Behind the main stops of a linear axis we want a last soft contact between the carriage's flat end and each aluminium end cover. It is reached only if a main stop has failed.

The cover has a blind hole, 4.2 mm across and 6 deep, with a 0.3 mm chamfer. Round its centre, a radius of 4 mm is free on the cover's face. In normal work the carriage comes no nearer than 17.5 mm to that face. It can weigh 44 kg with its load and arrive at 0.5 m/s. Grease may reach the part, at -10 to 60 °C. It goes in by hand, without glue. Two per axis make 3,000 a year.

Grease and a soft landing point to NBR, moulded in one piece with the tool parting under the head.

The 4.6 mm stem is 0.4 mm larger than its hole and holds by its own squeeze. It is 5 mm long, but rubber keeps its volume: squeezed to 4.2 mm, a full round stem would grow to about 5.9 mm and all but fill the hole. A 0.6 mm chamfer starts it in the hole. The head is 6 mm across and 1.5 high, inside the free radius, with its rim rounded by 0.8 mm.

Such a stem would also shut the hole's air in and squeeze it to less than a tenth. If none leaked past, that would be more than 9 bar over the air outside and push the buffer out with more than 12 N, which a greasy stem may not hold. So a flat 1.2 mm deep along the stem's whole length lets the air out as it goes in. It leaves the stem a section of 13.2 mm² in a hole of 13.9 mm², so the squeezed rubber has room without closing the way out. A flat 0.6 mm deep would leave 15.3 mm², which could fill the hole and shut the air in again. Along the flat the stem is still 4.6 mm across, and about two thirds of its round grip the hole.

It cannot absorb a full-speed crash. 44 kg at 0.5 m/s carries 5.5 J, and over at most 1.5 mm that means an average of 3.7 kN. It softens a slow contact and keeps metal off metal; the main stops have to do the rest.

CAD program (OpenSCAD, mm):

```openscad
// Cover buffer. z = 0 lies on the cover. The carriage reaches it only if a main stop has failed.

$fn = 96;
eps = 0.01;

BUFFER_D = 6;
BUFFER_H = 1.5;
BUFFER_FILLET = 0.8;
BUFFER_STEM_D = 4.6;
BUFFER_STEM_L = 5;
BUFFER_STEM_CHAMFER = 0.6;
BUFFER_VENT = 1.2;  // depth of the flat that lets the hole's air out; the squeezed stem can't fill it

module head() {
    r = BUFFER_D / 2;
    f = BUFFER_FILLET;
    rotate_extrude()
        polygon(concat(
            [[0, 0], [r, 0]],
            [for (i = [0:24]) let (a = i * 90 / 24)
                [r - f + f * cos(a), BUFFER_H - f + f * sin(a)]],
            [[0, BUFFER_H]]
        ));
}

module stem() {
    r = BUFFER_STEM_D / 2;
    c = BUFFER_STEM_CHAMFER;
    difference() {
        // runs eps into the head
        rotate_extrude()
            polygon([
                [0, -BUFFER_STEM_L],
                [r - c, -BUFFER_STEM_L],
                [r, -BUFFER_STEM_L + c],
                [r, eps],
                [0, eps]
            ]);
        translate([r - BUFFER_VENT, -BUFFER_D / 2, -BUFFER_STEM_L - eps])
            cube([2 * BUFFER_VENT, BUFFER_D, BUFFER_STEM_L + 3 * eps]);
    }
}

union() {
    head();
    stem();
}
```
